The saw's stand is to be held to the shop floor by four lugs, two on the outside of each end panel. The panels are upright 2.5 mm steel sheet.

Each lug takes one M12 floor anchor with a 24 mm washer, tightened lightly from above with a socket. The floor is drilled through the lugs once the saw stands in place, so the anchor's distance from the panel is yours to choose. The lug's underside lies 45 mm above the floor, and nothing limits it outward.

Worst case: somebody drags a 200 kg bar over the bed, 675 mm up, with 600 N. Leaving the saw's own weight out, two lugs 503 mm from the tipping edge must hold 600 x 675 / 503 / 2 = 0.4 kN each. The thin panel must not buckle or tear at the lug. Coolant gets everywhere. 1,600 a year.

The lug itself is lightly loaded; the weak place is the 2.5 mm panel behind it. With the anchor 25 mm out, 0.4 kN makes a moment of 10 N m. A plain 4 mm plate would bring that into the sheet over its own thickness, as a pair of forces of about 2.5 kN. Gussets 48 mm high at the panel cut them to about 210 N.

The nut loads the panel more than the tipping does, for nothing stands under the lug to take its pull. At 5 N m an M12 pulls about 5 / (0.2 x 0.012) = 2.1 kN. That makes 52 N m, or a pair of forces of 1.1 kN over the gussets' 48 mm. The sheet would fold at about 4 x pi x 235 x 2.5² / 4 = 4.6 kN, so it holds. The 50 N m or so that sets an M12 expansion anchor would bring about 11 kN and wreck it. So the anchor must be a bonded stud, with its nut tightened to 5 N m at most.

So I fold a channel from 4 mm S235: a base 56 mm wide and 46 mm long, with a gusset turned up along each side. Laser and press brake make it in one piece, and its end is welded to the panel. The gussets slope down to 16 mm at the outer end, where the moment has gone.

The base is flat for 40 mm between the bends, which takes the washer and a socket. The hole is drawn at 14 mm, and that is a miss. A bonded M12 needs a 14 mm hole in the floor, and the head of a 14 mm masonry drill measures up to 14.5 mm, so it does not pass the lug. The lug's hole must be 16 mm, which the 24 mm washer still covers.

The part in CadQuery (millimetres):

```python
"""Anchor lug."""

import cadquery as cq

PLATE = 4
BEND = 4  # inside bend radius

# Side profile with the sloping top, rounded along the two outer bends
lug = (
    cq.Workplane("XZ")
    .polyline([(0, 0), (46, 0), (46, 16), (0, 48)])
    .close()
    .extrude(28, both=True)
    .edges("|X")
    .fillet(BEND + PLATE)
)

# Space between the two cheeks
channel = (
    cq.Workplane("XY", origin=(0, 0, PLATE))
    .box(46, 56 - 2 * PLATE, 48, centered=(False, True, False))
    .edges("|X and <Z")
    .fillet(BEND)
)

hole = cq.Workplane("XY").center(25, 0).circle(14 / 2).extrude(PLATE)

result = lug.cut(channel).cut(hole)
```
